- Spreads the load of a clamped support tube over a thin sheet lid.
- Datum: a point on the lid; x runs along the tube, y toward the lid's edge. The lid is 2.5 mm thick and flat up to y = 208.5.
- Four M5 threads in the lid at x = −185, −165, 22 and 42, all at y = 161.
- The tube lies at y = 184, 23 mm above the lid. Two M5 U-bolts hold it at x = −124 and −41, with legs 15.5 mm to each side of its axis. Their ends stop 1.3 mm above the lid, and each carries a thin nut there.
- A corner bumper covers the lid from x = 17 on, beyond y = 206. From x = 47 it also covers everything beyond the line x + y = 253.
- Load: 175 N down on the tube at x = 270, which pulls up with 656 N at x = −124 and presses down with 831 N at x = −41.
- Outdoors. 120 a year.

The U-bolts would tear at a 2.5 mm lid, so a plate has to carry their pull to the lid's screws. Between the screws at x = −165 and the pressed point at x = −41, 656 N bends it with about 18 N m. A 6 mm plate, 55 mm wide, keeps 32 mm of full section beside the nut pockets: 18 N m / 192 mm³ is some 94 MPa, safe in 6061-T6.

The nuts need room under the plate, while the plate must lie flat on the lid. Pockets of 11.5 mm diameter, 4 mm deep from below, hide them and leave 2 mm for the nut to pull on.

The outline is laser cut, then the pockets are milled. From x = 16 on, the plate narrows to 35 mm to pass the bumper. Anodising protects it outdoors.

The model, in OpenSCAD:

```openscad
// Far rail.

$fn = 96;

CLEAR_5 = 5.5;
TUBE_Y = 184;
RAIL_T = 6;
RAIL_Y = [153, 208];
RAIL_END = 52;
RAIL_NOTCH = [16, 188];
RAIL_START = -212;
RAIL_R = 5.5;
CLAMP_X = [-124, -41];
CLIP_X = [-175, 32];
CLIP_Y = 161;
CLIP_PITCH = 20;
U_BOLT_R = 15.5;
NUT_POCKET = [11.5, 4];  // diameter, depth

eps = 0.01;

clip_screws = [for (x = CLIP_X, s = [1, -1]) [x + s * CLIP_PITCH / 2, CLIP_Y]];
u_bolt_holes = [for (x = CLAMP_X, s = [1, -1]) [x, TUBE_Y + s * U_BOLT_R]];

// Rounds the outer and inner corners of a 2D shape.
module rounded(r) {
    offset(r = r) offset(r = -2 * r) offset(delta = r) children();
}

module outline() {
    rounded(RAIL_R)
        polygon([
            [RAIL_START, RAIL_Y[0]],
            [RAIL_END, RAIL_Y[0]],
            [RAIL_END, RAIL_NOTCH[1]],
            RAIL_NOTCH,
            [RAIL_NOTCH[0], RAIL_Y[1]],
            [RAIL_START, RAIL_Y[1]]
        ]);
}

// Holes from below the rail up to the given height.
module holes(places, d, depth) {
    for (p = places)
        translate([p[0], p[1], -eps])
            cylinder(d = d, h = depth + eps);
}

difference() {
    linear_extrude(height = RAIL_T) outline();
    holes(concat(clip_screws, u_bolt_holes), CLEAR_5, RAIL_T + eps);
    holes(u_bolt_holes, NUT_POCKET[0], NUT_POCKET[1]);
}
```
